- Swings round an indexing head's nose, carrying the hand lever and the pawl that turns the spindle. One stroke must index 90°.
- Datum: body's front face x 0, rearward positive; spindle axis y 0, z 0.
- Turns on two 63.92 mm lands: the spindle's, x −24.7 to −20.5, and the body's, x −7 to 0. A 63 mm ratchet and 63.2 mm washer lie between. Spindle flange at x −24.7.
- Lever: 6 mm thick, centred at z 42, on a 5 × 22 mm dowel at x −18, y 2. It points to −y and swings 13°. Its spring, 4.7 mm, lies along y at x −7.5.
- Pawl: 6 mm round, at x −16.25, sloping 45°, its line 14.7 mm from the spindle axis. Behind it sit a 5 mm spring and an M8 × 8 set screw.
- Stop pin on the body: 8 mm, y 22, z −40, reaching forward to x −16.
- Hand: 150 N, 113 mm from the axis.
- Oil, chips, coolant; 1,500 a year.

Lever, pawl, return spring and stop all meet in this part at different angles. A sand casting in iron forms their bosses in one piece, with 1.5° of draft from the front face, and only the working surfaces are machined.

The 64 mm bore runs on both lands with 0.08 mm of clearance. At 24.3 mm long, the collar keeps 0.2 mm from the flange and from the body.

A jaw on top holds the lever in a 6.4 mm slot, with its dowel supported above and below. The slot's closed end stops the lever both at rest and when pressed. The dowel's hole narrows at 33 mm from the axis, which keeps the dowel off the ratchet, whose teeth reach 31.5 mm.

A lug below rests on the stop pin. The jaw's far side meets the same pin after 99°, enough for a quarter turn. Full hand force puts 150 × 113 / 40 = 424 N on that lug.

The part in build123d (millimetres):

```python
"""Collar, drawn along z from its front face, which stands at x -24.5 on the indexing head; x and y here are the head's y and z."""

from math import radians, tan
from build123d import *

DRAFT = 1.5
BOSS_D = 64
COLLAR_X, COLLAR_R, COLLAR_L, JAW_L, JAW_Y, JAW_TOP = -24.5, 40, 24.3, 16.5, (-20, 32), 56
SPUR_Y, SPUR_TOP = (6, 28), 50  # behind the jaw, it stops the pressed lever and holds its spring
STOP_LUG = (18, 43)
STOP_AT = (22, -40)
STOP_D = 8
LEVER_X = -18
LEVER_Y = 2
LEVER_Z = 42
LEVER_PIN = 5
SLOT_W = 6.4
LEVER_PIN_HOLE, LEVER_PIN_Z = 4.99, 33  # for an m6 dowel, reamed to a step that keeps it off the teeth
SLOT_END = 9.45
RETURN_D, RETURN_X, RETURN_Y = 5, -7.5, (7.4, 22.4)  # the room of the lever's spring
PAWL_D = 6
PAWL_OFFSET = 14.7
PAWL_ANGLE = 45
PLUG_SEAT = 51
UP = (Align.CENTER, Align.CENTER, Align.MIN)
DOWN = (Align.CENTER, Align.CENTER, Align.MAX)
CUT = Mode.SUBTRACT
LEAN = tan(radians(DRAFT))


def radial(r, z, angle):
    """A place on a round piece that looks outward."""
    return Rot(Z=angle) * Pos(r, 0, z) * Rot(Y=90)


def pawl_bore(out):
    """A place on the axis of the collar's pawl bore."""
    return Rot(Z=PAWL_ANGLE) * Pos(out, PAWL_OFFSET, JAW_L / 2) * Rot(Y=90)


def nearest(shapes, *points):
    return [min(shapes, key=lambda shape: shape.distance_to(point)) for point in points]


def outline(*corners):
    """A face from its corners (u, v) or (u, v, radius)."""
    with BuildSketch() as sketch:
        with BuildLine():
            Polyline(*[corner[:2] for corner in corners], close=True)
        make_face()
        for u, v, radius in (corner for corner in corners if corner[2:]):
            fillet(nearest(sketch.vertices(), (u, v)), radius)
    return sketch.face()


def collar_casting(stock=0):
    """The collar as cast, with stock on both faces; it parts at the front one."""
    (y0, y1), (lug_y, lug_z), grown = JAW_Y, STOP_LUG, stock * LEAN
    with BuildPart() as casting:
        with Locations((0, 0, -stock)):
            Cone(COLLAR_R + grown, COLLAR_R - (COLLAR_L + stock) * LEAN, COLLAR_L + 2 * stock, align=UP)
        with BuildSketch(Plane.XY.offset(-stock)):
            add(outline((y0 - grown, 0), (y1 + grown, 0), (y1 + grown, JAW_TOP + grown, 20), (-4, JAW_TOP + grown, 40), (y0 - grown, JAW_TOP - 4, 2.5)))
        extrude(amount=JAW_L + stock, taper=DRAFT)
        with BuildSketch(Plane.XY.offset(-stock)):
            add(outline((-14, -30), (-14, -lug_z, 2), (lug_y + 2, -lug_z, 1), (lug_y + 2, -30)))
            add(outline((SPUR_Y[0], 20), (SPUR_Y[1], 20), (SPUR_Y[1], SPUR_TOP, 10), (SPUR_Y[0], SPUR_TOP, 2)))
        extrude(amount=COLLAR_L + 2 * stock, taper=DRAFT)
        fillet(nearest(casting.edges(), (y1, 24, 8), (y0, 34.5, 8), (-14, -37.3, 8), (lug_y + 2, -34.5, 8)), 2.5)
    return casting.part


with BuildPart() as collar:
    add(collar_casting())
    Hole(BOSS_D / 2)
    with Locations((STOP_LUG[0], STOP_AT[1] + STOP_D / 2)):  # face for the stop pin
        Box(10, 10, COLLAR_L, align=(Align.MIN, Align.MAX, Align.MIN), mode=CUT)
    with Locations((SLOT_END, LEVER_Z)):
        Box(2 * COLLAR_R, SLOT_W, COLLAR_L, align=(Align.MAX, Align.CENTER, Align.MIN), mode=CUT)
    with Locations(Pos(LEVER_Y) * radial(0, LEVER_X - COLLAR_X, 90)):
        Cylinder((LEVER_PIN - 0.2) / 2, JAW_TOP, align=UP, mode=CUT)
        with Locations((0, 0, LEVER_PIN_Z)):
            Cylinder(LEVER_PIN_HOLE / 2, JAW_TOP, align=UP, mode=CUT)
    with Locations(Pos(0, LEVER_Z) * radial(0, RETURN_X - COLLAR_X, 0)):
        Cylinder(RETURN_D / 2, RETURN_Y[1], align=UP, mode=CUT)
    with Locations(pawl_bore(PLUG_SEAT)):
        Cylinder(5, 5, align=UP, mode=CUT)
        Cylinder(4, 9.5, align=DOWN, mode=CUT)
        Cylinder(3.4, 11.5, align=DOWN, mode=CUT)
        Cylinder(PAWL_D / 2, 30, align=DOWN, mode=CUT)

result = collar.part
```
